The wheels of a 150 kg robot carry foam-filled 4.00-6 tyres, which can't be levered over a rim. Each wheel is therefore split at the tyre's middle plane into two equal halves, and this is one of them. Need: 960 a year, with at most €2,000 for tooling.

- The tyre's bead sits on a diameter of 152.4 mm and is held sideways by a flange 178 mm across, whose inner face is 41 mm from the middle plane.
- The hub has a 55.8 mm pilot and four M8 threads on a 90 mm circle. The same screws clamp both halves.
- A cap is held by three M4 screws, 120° apart on the same 90 mm circle, between the M8 ones.
- A wheel carries up to 440 N at rest, and several times that on kerbs.
- Rain, grit and road salt.

A dish of revolution at 960 a year, with €2,000 for tools, points to spinning: one mandrel makes every half, where a set of press tools would cost far more.

The sheet is 2 mm DC01, which is soft enough to spin. From a flat centre the wall rises at a radius of 66 to 68 mm. That lean of 6° lets the part come off the mandrel. It then steps out to the 152.4 mm bead seat, 16 mm wide, and turns up into the 178 mm flange. The bends have 3 mm inside radii.

Two flat centres meet back to back, so the hub screws clamp 4 mm of steel. The 56 mm centre hole fits the pilot with 0.1 mm a side and keeps the wheel true. Round it are four 9 mm holes for the M8 screws and six of 4.5 mm for the cap's three, so that a half also fits when it is turned by 180°.

Powder coat over an electro-dip primer protects it from salt. The flat centre is masked from the powder on the whole face where the halves meet, in its holes, and on its outer face within the 106 mm circle on which the hub bears. There it keeps only the 0.02 mm of primer, which leaves 0.08 mm a side at the pilot. Powder is 0.06 to 0.1 mm thick: it would fill that gap, and creep under the M8 screws until they came loose. Outside that circle the outer face is open to grit and salt, so it keeps its powder.

CAD program (FreeCAD, mm):

```python
"""Rim half."""

import math
import FreeCAD as App
import Part
from FreeCAD import Vector

BEAD_D, RIM_D, RIM_HALF, RIM_SHEET = 152.4, 178, 43, 2  # 6 inch rim
WHEEL_BOLT_R = 45
CAP_SCREW_R = 45
WHEEL_PILOT = 56
CLEAR = {3: 3.4, 4: 4.5, 5: 5.5, 6: 6.6, 8: 9}


def rad(degrees):
    return math.radians(degrees)


def polar(r, degrees):
    return r * math.cos(rad(degrees)), r * math.sin(rad(degrees))


def outline(corners):
    """A polygon in the XZ plane whose corners are (x, z) or (x, z, radius)."""
    points = [Vector(c[0], 0, c[1]) for c in corners]
    starts, ends, arcs = [], [], []
    for i, (p, c) in enumerate(zip(points, corners)):
        if len(c) == 2:
            starts.append(p)
            ends.append(p)
            arcs.append(None)
            continue
        r = c[2]
        back = (points[i - 1] - p).normalize()
        ahead = (points[(i + 1) % len(points)] - p).normalize()
        half = back.getAngle(ahead) / 2
        length = r / math.tan(half)
        start, end = p + back * length, p + ahead * length
        middle = p + (back + ahead).normalize() * (r / math.sin(half) - r)
        starts.append(start)
        ends.append(end)
        arcs.append(Part.Arc(start, middle, end).toShape())

    edges = []
    for i, arc in enumerate(arcs):
        if arc:
            edges.append(arc)
        edges.append(Part.LineSegment(ends[i], starts[(i + 1) % len(starts)]).toShape())
    return Part.Face(Part.Wire(edges))


def ring_of(r, count, start=0):
    return [polar(r, start + 360 * k / count) for k in range(count)]


def bent_strip(line, thickness, radius):
    """Section of sheet along a polyline that is its outside; the sheet lies to the line's left."""
    points = [Vector(x, y, 0) for x, y in line]
    left = [Vector(0, 0, 1).cross((b - a).normalize()) for a, b in zip(points, points[1:])]
    first = points[0] + left[0] * thickness
    last = points[-1] + left[-1] * thickness
    outer, inner = [line[0]], [(first.x, first.y)]
    for p, a, b in zip(points[1:], left, left[1:]):
        convex = a.cross(b).z > 0
        q = p + (a + b) * (thickness / (1 + a.dot(b)))
        outer.append((p.x, p.y, radius + thickness * convex))
        inner.append((q.x, q.y, radius + thickness * (not convex)))
    return outline(outer + [line[-1], (last.x, last.y)] + inner[::-1])


WHEEL_BOLTS = ring_of(WHEEL_BOLT_R, 4, 45)
BEAD_FACE = RIM_HALF - RIM_SHEET
RIM_LINE = [(WHEEL_PILOT / 2, 0), (66, 0), (68, 19), (BEAD_D / 2, 25), (BEAD_D / 2, BEAD_FACE), (RIM_D / 2, BEAD_FACE)]  # the tyre's side of the sheet


def rim_section():
    return bent_strip(RIM_LINE, RIM_SHEET, 3)


rim = rim_section().revolve(Vector(0, 0, 0), Vector(0, 0, 1), 360)
holes = []
for d, spots in ((CLEAR[8], WHEEL_BOLTS), (CLEAR[4], ring_of(CAP_SCREW_R, 6))):
    for x, y in spots:
        holes.append(Part.makeCylinder(d / 2, RIM_SHEET, Vector(x, y, 0)))
rim = rim.cut(Part.makeCompound(holes))

result = rim
Part.show(result)
```
